- Job: a bent aluminium cover over a robot's ankle has a slot for the leg. This part stands along one edge of the slot and shuts the cover's inside off from fingers.
- Datum: the ankle's axis, x forward, z up.
- Cover: 2 mm sheet, 5052. Its middle line runs through (-142, 31), (-142, 58), (-26, 104), (88, 104), (129, 45) and (129, 31), with 18 mm inside radius at the four upper corners. The part must be joined to it all along, without a visible seam.
- Deck: flat, at z = 31.
- A fixed bracket with a round top of radius 86 about the axis passes through the part's plane. They must not touch.
- No load but knocks.
- The other edge of the slot needs the same part, so 120 are made a year.

The part is a flat profile, so it is laser-cut. It is made of 5052 like the cover, to which it is welded, and has the same 2 mm thickness, so both heat alike and the ground seam stays even.

Its outline follows the cover's inner face with 0.1 mm of gap. The cover's bends stray by more than that: half a degree moves the end of the 125 mm long rear slope by 1.1 mm. So the cover is clamped to the plate's edge before it is tacked, and the weld closes the gap that is left. At the bottom it stops just above the deck.

The bracket is cleared by a round cut-out of 89 mm radius about the ankle's axis, 3 mm larger than the bracket. Above it 14 mm of plate remain. This bridge keeps front and rear in one piece, so the fitter places one plate instead of two, and the cut-out's edge follows the bracket closely enough to keep fingers out. Coating comes after welding.

The model, in CadQuery:

```python
"""Foot cheek. x is forward and y is up, from the floor under the robot's middle; the ankle's axis lies at (BODY_X, ANKLE_Z)."""

import cadquery as cq

SHEET = 2
DECK_TOP = 384
FOOT_R = 18
FOOT_SIDE = [(-204, DECK_TOP), (-204, 411), (-88, 457), (26, 457), (67, 398), (67, DECK_TOP)]  # middle of the sheet
BODY_X = -62
ANKLE_Z = 353
BRACKET_R = 86

inner = True

piece = (
    cq.Workplane("XY")
    .polyline([
        (FOOT_SIDE[0][0], DECK_TOP - SHEET / 2),
        *FOOT_SIDE[1:-1],
        (FOOT_SIDE[-1][0], DECK_TOP - SHEET / 2),
    ])
    .close()
    .offset2D(-SHEET / 2 - 0.1)
    .extrude(SHEET)
    .edges("|Z and (not <Y)")
    .fillet(FOOT_R - 0.1)
)
if inner:
    piece = piece.cut(
        cq.Workplane("XY").center(BODY_X, ANKLE_Z).circle(BRACKET_R + 3).extrude(SHEET)
    )

result = piece
```
